The upper arm of our picking robot is an aluminium tube, 86 mm outside and 76 inside, with a joint housing at either end. I need the piece that joins tube to housing.

Take the housing's mouth as zero. The housing has a socket of 100 mm bore, 12 mm deep, and is 116 mm across outside. Ten countersunk M4 screws come in radially, 5.5 mm inside the mouth. The tube starts 6 mm outside the mouth and has a 4 mm pin hole 20 mm from its end, midway between two of the screws as seen along the tube.

The joint must come apart at the socket for repair, but never at the tube. It carries 150 N m at peak, in bending or twist, and the two joints' axes must stay parallel. Leads run through the middle. We use twenty a year.

The piece is round throughout, so it is turned from thick 6061-T6 tube, which already has most of the hole.

The socket side is a spigot 99.9 mm in diameter and 11 long. Its 85 mm bore leaves 7.4 mm of wall for the ten M4 threads. At 150 N m of bending, the most loaded screw takes 4 × 150 / (10 × 0.1) = 600 N, or 68 MPa in shear.

The tube side is a sleeve 75.8 mm in diameter and 40 long, bonded in with 0.1 mm of glue all round. In twist the bond sees 150,000 / (37.9 × 9,525) = 0.4 MPa. A reamed hole in the sleeve takes the 4 mm pin. It is drilled in the same jig as the threads, so the pin clocks the seam and keeps the axes parallel.

Between them, a collar matches the housing's 116 mm and slopes down to the tube. The 66 mm bore passes the leads.

The part in build123d (millimetres):

```python
"""Upper arm tube end. Bonded and pinned into the tube, with a spigot for the socket of the seam s."""

import math
from collections import defaultdict, namedtuple
from types import SimpleNamespace
from build123d import *

LARGE = SimpleNamespace(  # joints 1 to 3
    name="Large", body=120, neck=116, wall=5, out=65, branch=71, top=70, parting=47, slant=12, cap_edge=11,
    cap_screw=3, cap_circle=104, cap_boss=10, band=2.5, band_w=11,
    socket=100, spigot=11, spigot_bore=85, spigot_play=0.1, seam_screw=4, seam_length=14, seam_screws=10,
    gear_size=25, gear=110, gear_length=34, race=86, cup=61, pilot=85, screw=4, screws=12, hub_grip=0.04,  # the stock hat unit
    fixed_circle=102, fixed_length=40, output_circle=77, output_length=16, seal=(32, 4),
    floor=-3, gear_face=2, collar=5, gear_from=14, hub_end=21, brim=33, flange=40, seat=44, ring_end=54,  # levels above the seam
    stack_from=48, stack_to=72, winding=6, rear_from=80, rear=89, star=105, board=119,  # levels above the seam
    can=81, stator=76, rotor=41, bearing="6805", shaft_bore=19.5, shaft_shoulder=28, clip_groove=22.9, clip=1.2, clip_edge=1.7,
    preload_t=0.8, preload_turns=2, preload_fitted=1.5, preload_free=2.8, preload_newtons=150,  # on the floating bearing; the gear's thrust is 120 N at most
    tube=15, tube_bore=12, tube_bearing="6702", disc=38, magnet=32, star_d=60, star_t=2, solenoid=13, brake_r=27.5,
    board_d=92, board_hole=18, spacer=3, spacer_stud=5, spacer_circle=71, wire=2.6, wire_r=51,
    plug_tails=(-9.5, 42), plug_length=12.8, plug_pitch=5, plug_rise=2.6, bus_y=12,  # where the wires leave the link plugs
    lead_r=33.5, lead_angle=300, lead_pitch=4.5, motor_tail=(17, -37.5), motor_way=0, motor_pitch=3.5,  # where the phases leave the can, and their plug
    spring_turns=5, spring_strip=0.35, spring_fitted=2.3, spring_free=3.8, spring_newtons=235,  # the star slips at 1 to 1.6 N m
    rated=108, peak=150, watts=450, motor_torque=1.45, grams=dict(outer=500, rigid=560, flex=110, wave=160, stator=560, rotor=130, solenoid=13, spring=3.4, preload=1.6, tube_ring=1.7))
SMALL = SimpleNamespace(  # joints 4 to 6
    name="Small", body=77, neck=75, wall=4, out=46.5, branch=46.5, top=56, parting=28, slant=16, cap_edge=8,
    cap_screw=2.5, cap_circle=65, cap_boss=8, band=1.7, band_w=7.5,
    socket=64, spigot=7.5, spigot_bore=52, spigot_play=0.1, seam_screw=2.5, seam_length=10, seam_screws=6,
    gear_size=14, gear=70, gear_length=23.5, race=52.4, cup=35.6, pilot=50, screw=3, screws=8, hub_grip=0.03,  # the stock hat unit
    fixed_circle=64, fixed_length=30, output_circle=44, output_length=10, seal=(20, 3),
    floor=-2, gear_face=2, collar=5, gear_from=9, hub_end=14, brim=23, flange=28.5, seat=31.5, ring_end=40,  # levels above the seam
    stack_from=34, stack_to=50, winding=4, rear_from=56, rear=63, star=75.5, board=87,  # levels above the seam
    can=55, stator=50, rotor=27, bearing="6802", shaft_bore=11, shaft_shoulder=17.5, clip_groove=13.4, clip=1, clip_edge=1,
    preload_t=0.45, preload_turns=3, preload_fitted=1.2, preload_free=2.4, preload_newtons=50,  # on the floating bearing; the gear's thrust is 40 N at most
    tube=8, tube_bore=6.4, tube_bearing="MR128", disc=24, magnet=22, star_d=38, star_t=1.5, solenoid=9, brake_r=17.5,
    board_d=55, board_hole=12, spacer=2.5, spacer_stud=3.5, spacer_circle=47, wire=1.4, wire_r=31,
    plug_tails=(-7, 25), plug_length=2, plug_pitch=2, plug_rise=1.2, bus_y=9,  # where the wires leave the link plugs
    lead_r=21.5, lead_angle=270, lead_pitch=2.8, motor_tail=(0, -25), motor_way=270, motor_pitch=2,  # where the phases leave the can, and their plug
    spring_turns=4, spring_strip=0.12, spring_fitted=1.5, spring_free=3, spring_newtons=35,  # the star slips at 0.09 to 0.16 N m
    rated=10, peak=28, watts=70, motor_torque=0.22, grams=dict(outer=150, rigid=125, flex=35, wave=35, stator=135, rotor=40, solenoid=5, spring=0.6, preload=0.5, tube_ring=0.5))
for s in (LARGE, SMALL):
    s.plate = s.gear_face + s.gear_length  # the level of the flexspline's face
UPPER_TUBE = SimpleNamespace(seams=(LARGE, LARGE), d=86, wall=5, collar=6, sleeve=40, bore=66, pin=10)
TUBE_PIN_D, TUBE_PIN_ANGLE = 4, 270  # a pin through tube and sleeve keeps a link's two axes parallel
TAP_DRILL = {2: 1.6, 2.5: 2.05, 3: 2.5, 4: 3.3, 5: 4.2, 6: 5, 8: 6.8, 10: 8.5}
ON = (Align.CENTER, Align.CENTER, Align.MIN)
Bore = namedtuple("Bore", "at along d depth thread sink reamed fine", defaults=(0, 0, False, 0))


def polar(radius, angle, z=0):
    return (radius * math.cos(math.radians(angle)), radius * math.sin(math.radians(angle)), z)


def spread(count, start=0):
    return [start + 360 * k / count for k in range(count)]


def drill(holes):
    """Cuts holes into the part being built; threads are plain, at their major diameter."""
    alike = defaultdict(list)
    for hole in holes:
        alike[hole[2:6]].append(Plane(origin=hole.at, z_dir=hole.along))
    for (d, depth, thread, sink), mouths in alike.items():
        with Locations(*mouths):
            Cylinder(d / 2, thread or depth, align=ON, mode=Mode.SUBTRACT)
            if 0 < thread < depth:
                Cylinder(TAP_DRILL[d] / 2, depth, align=ON, mode=Mode.SUBTRACT)
            if sink:
                Cone(sink / 2, d / 2, (sink - d) / 2, align=ON, mode=Mode.SUBTRACT)


def chamfered(corners):
    """The points of an outline; a corner with a third figure is chamfered by that much."""
    points = []
    for before, corner, after in zip([corners[-1], *corners], corners, [*corners[1:], corners[0]]):
        here = Vector(*corner[:2])
        ends = [here + (Vector(*other[:2]) - here).normalized() * corner[2] for other in (before, after)] if len(corner) > 2 else [here]
        points += [(p.X, p.Y) for p in ends]
    return points


def outline(corners, plane=Plane.XY):
    with BuildSketch(plane) as sketch:
        with BuildLine():
            Polyline(*chamfered(corners), close=True)
        make_face()
    return sketch.sketch


def turn(corners, mode=Mode.ADD):
    """Revolves a half section of (diameter, z[, chamfer]) corners about z."""
    revolve(outline([(c[0] / 2, *c[1:]) for c in corners], Plane.XZ), Axis.Z, mode=mode)


def spigot_holes(s, level=0):
    """Tapped holes for the screws round the housing's socket, in a spigot that hangs below level."""
    depth = (s.socket - s.spigot_bore) / 2 + 0.5
    return [Bore(polar(s.socket / 2, a, level - s.band_w / 2), polar(-1, a), s.seam_screw, depth, depth) for a in spread(s.seam_screws)]


def sleeve_d(link):
    return link.d - 2 * link.wall - 0.2


def tube_end_holes(link, s):
    """The seam's threads and the pin's hole come from one jig."""
    at, wall = polar(sleeve_d(link) / 2, TUBE_PIN_ANGLE, link.collar + link.sleeve / 2), (sleeve_d(link) - link.bore) / 2
    return [*spigot_holes(s), Bore(at, polar(-1, TUBE_PIN_ANGLE), TUBE_PIN_D - 0.02, wall + 0.5, reamed=True)]


link = UPPER_TUBE
s = LARGE

sleeve, spigot, end = sleeve_d(link), s.socket - s.spigot_play, link.collar + link.sleeve
collar = [(s.neck, 0, 0.3), (s.neck, 2.5, 0.3), (link.d + 2, link.collar)] if s.neck > link.d else [(s.neck, 0, 0.3), (s.neck, link.collar, 0.3)]
floor = link.collar if link.bore > s.spigot_bore else 0
with BuildPart() as plug:
    turn([(s.spigot_bore, -s.spigot, 0.3), (spigot, -s.spigot, 0.5), (spigot, 0), *collar, (sleeve, link.collar), (sleeve, end, 0.8),
          (link.bore, end, 0.3), (link.bore, floor), (s.spigot_bore, floor)])
    drill(tube_end_holes(link, s))

result = plug.part
```
